A Bowden cable's conduit has to be anchored in the wall of a car door latch. The fitting sits between them, and the cable is laid in from the side during assembly.

Lengths are from the wall's outer face, positive outward:

- Wall: 2 mm thick plastic, with a round-bottomed notch 7.1 mm wide, open at one side. A cover closes it later.
- Conduit: 5 mm outside diameter, arriving from outside.
- Inner wire: 1.5 mm, running on into the latch, where it leaves up to 11° off the axis.
- A steel ferrule, 8 mm outside with a 0.5 mm wall and 16 mm long, goes over the outer end. Its last 7 mm is crimped to 7.6 mm across flats and must grip the conduit through the fitting.
- Thrust toward the latch: 250 N when a handle is wrenched.
- Two per latch: 400,000 a year. -40 to +80 °C, wet.

The fitting is an acetal moulding, parted along its axis, with a core from each end. Acetal lets the wire slide and yields enough for the crimp to close on the conduit.

A 7 mm neck, 2.2 mm long between two flanges, drops into the notch and straddles the 2 mm wall. The outer flange is 11 mm across and takes the thrust. Even if only half of its ring bears, 250 N gives about 9 MPa. The inner flange is 10 mm across and stops the fitting from being pulled out.

Outward, a cone leads from the flange to a 7 mm socket that fills the ferrule. Its last 7 mm is 7 mm across like the rest, and the crimp is 6.6 mm across inside, so the crimp squeezes it by 0.4 mm onto the conduit. Moulded to 6.6 mm, the fitting would only be touched by the crimp. The socket takes 12 mm of conduit in a bore that narrows from 4.96 mm at the outer end to 4.76 mm at the bottom, 0.04 to 0.24 mm tight on 5 mm.

Behind it the wire's bore is 1.9 mm and widens to 2.64 mm near the latch end, where its edge is rounded to a 1 mm radius. The widening gives the core its draft, but lets the wire lean only about 3.7° (0.77 mm of play over 12 mm). At 11° it bends the other 7.3° over the rounded edge; it would saw into a sharp one.

The part in CadQuery (millimetres):

```python
"""Seat plug. The conduit's end at the latch: its groove straddles the housing's wall."""

import cadquery as cq

NECK_D = 7
WIRE_BORE = 1.9
FERRULE = (8, 0.5, 16)
SOCKET_L = 12
PLUG_L = 21
SOCKET_BORE = 4.96
SOCKET_R = FERRULE[0] / 2 - FERRULE[1]
MOUTH_R = 1

neck, bore = NECK_D / 2, SOCKET_BORE / 2

result = (
    cq.Workplane("XZ")
    .polyline([
        (WIRE_BORE / 2 + 0.4, -4),
        (5, -4),
        (5, -2.25),
        (neck, -2.15),
        (neck, 0.05),
        (5.5, 0.15),
        (5.5, 1.5),
        (SOCKET_R, PLUG_L - FERRULE[2]),
        (SOCKET_R, PLUG_L),  # full size to the end, for the crimp to squeeze
        (bore, PLUG_L),
        (bore - 0.1, PLUG_L - SOCKET_L),
        (WIRE_BORE / 2, PLUG_L - SOCKET_L),
    ])
    .close()
    .revolve(360, (0, 0), (0, 1))
    .faces("<Z").edges(cq.selectors.RadiusNthSelector(0)).fillet(MOUTH_R)  # the wire bends over this edge
)
```
